Inductive sensors along a linear axis must notice the carriage as it goes by. This part rides on the carriage, on spacers over two M3 threads 9 mm apart in the direction of travel, which put its inner face 1.5 mm from the sensors. The sensors are 12 mm wide, their middle lies 33 mm below the threads, and they switch at 4 mm. Other parts limit it to 10 mm above the threads and 42 mm below them. It moves at up to 500 mm/s in a dry workshop and carries no load; 400 a year are needed.

Inductive sensors see steel best, and nothing loads the part, so a flat piece of 1.5 mm DC01 will do. It is laser-cut and zinc plated against rust.

It is 18 mm wide, enough for two 3.4 mm holes at 9 mm spacing. From 5 mm above the holes it runs to 39 mm below them, where it covers the sensors' full 12 mm width. That leaves 5 mm to the parts above and 3 mm to those below. The spacers do the offsetting, so the flag needs no bend, and one flat shape serves carriages at different distances from their sensors. Corners are rounded to 2 mm.

The model, in CadQuery:

```python
"""Sensor flag. Stands off a carriage's wing on two spacers, and passes over the sensors' faces."""

import cadquery as cq

CLEARANCE = {3: 3.4, 4: 4.5, 5: 5.5, 6: 6.6}
SENSOR_W = 12
FLAG_W = 18
FLAG_T = 1.5
FLAG_RISE = 33
FLAG_TOP = 5
FLAG_HOLES = 9
SIDES = (-1, 1)

FLAG_H = FLAG_TOP + FLAG_RISE + SENSOR_W / 2

result = (
    cq.Workplane("XY")
    .center(0, FLAG_TOP - FLAG_H / 2)
    .rect(FLAG_W, FLAG_H)
    .extrude(FLAG_T)
    .edges("|Z")
    .fillet(2)
    .cut(
        cq.Workplane("XY")
        .pushPoints([(s * FLAG_HOLES / 2, 0) for s in SIDES])
        .circle(CLEARANCE[3] / 2)
        .extrude(FLAG_T)
    )
)
```
